A robot arm has to be fixed to the top of a cabinet whose threads don't match its foot. The arm comes off for repair now and then, and must return to the same position. Design the piece between them.

All positions are from the arm's axis.
- Below: a flat 10 mm aluminium sheet with clearance holes, over M8 threads at (±74, ±74).
- Above: the arm's round foot, 151 mm across. It has four M8 bolts on a 132 mm circle at 45° to the axes, driven from above, and two seats for 8 mm dowels on a 124 mm circle: a round hole at 90° and, at 270°, a slot that points at it.
- The dowels should stand 8 mm into the foot.
- The arm's lead and plug pass up the middle and need 45 mm.
- Worst load: 150 Nm of tilting moment from any side.
- Nothing may stand up round the foot where work is set down.
- Required: 300 a year, for dry indoor use.

Two bolt patterns that don't match need a plate with both. Repeated removal decides the material: the arm's M8 bolts go into threads in this plate, and steel threads wear better than aluminium ones. The plate is S235, 10 mm thick, which gives an M8 thread 1.25 diameters of length.

It is 180 mm square. The screws to the cabinet are countersunk and sit 105 mm from the axis, so their heads clear the foot's edge by about 20 mm and can be tightened first.

Tilting toward a corner is the worst case: one foot bolt then takes 150 / 0.132 = 1,136 N. Taken over the 39 mm to the nearest countersunk screw, that is 44 Nm. The plate's corner is 45 mm wide there, and 27 mm without the screw's head, which makes about 98 MPa. S235 yields at 235 MPa.

Two holes reamed to 7.98 mm hold the dowels by a press fit, so they stay behind when the arm is lifted off. But the foot also fits them turned by 180°, and the arm would then move to the wrong side. So a drilled spot, 4 mm across, in the plate's top face at (0, 83) marks the side where the foot's round hole belongs. It lies 5.5 mm outside the foot's edge and stays in sight. The foot's designer is asked for a spot to match, 4 mm across and 1 mm deep, in the side of the foot's rim at 90°, next to the round hole. The two spots show the right way round but don't block the wrong one, so whoever refits the arm must line them up. All holes are made in one clamping, which keeps dowels and threads true to each other. A 50 mm centre hole passes the lead.

CAD program (CadQuery, mm):

```python
"""Adapter plate."""

import cadquery as cq

FOOT_BOLT_R, FOOT_DOWEL_R = 66, 62  # four M8 on a 132 circle
MARK_R, MARK_D, MARK_DEPTH = 83, 4, 1  # a spot on the side of the foot's round hole, as the foot also fits turned by 180 degrees
ADAPTER, ADAPTER_T, ADAPTER_CORNER, ADAPTER_BOLT = 180, 10, 7, 74
CLEARANCE = {8: 9}


def corners(x, y):
    return [(x, y), (-x, y), (-x, -y), (x, -y)]


mark = (
    cq.Workplane("XZ", origin=(0, MARK_R, 0))
    .polyline([(0, 0), (MARK_D / 2, 0), (MARK_D / 2, -MARK_DEPTH), (0, -MARK_DEPTH - 0.3 * MARK_D)])
    .close()
    .revolve(360, (0, 0, 0), (0, 1, 0))
)

result = (
    cq.Workplane("XY")
    .rect(ADAPTER, ADAPTER)
    .extrude(-ADAPTER_T)
    .edges("|Z")
    .fillet(ADAPTER_CORNER)
    .pushPoints([(0, 0)])
    .hole(50)  # the arm's lead passes here
    .pushPoints(corners(ADAPTER_BOLT, ADAPTER_BOLT))
    .cskHole(CLEARANCE[8], 2.24 * 8 + 2 * 0.1, 90)
    .polarArray(FOOT_BOLT_R, 45, 360, 4)
    .hole(8)
    .pushPoints([(0, FOOT_DOWEL_R), (0, -FOOT_DOWEL_R)])
    .hole(7.98)
    .cut(mark)
)
```
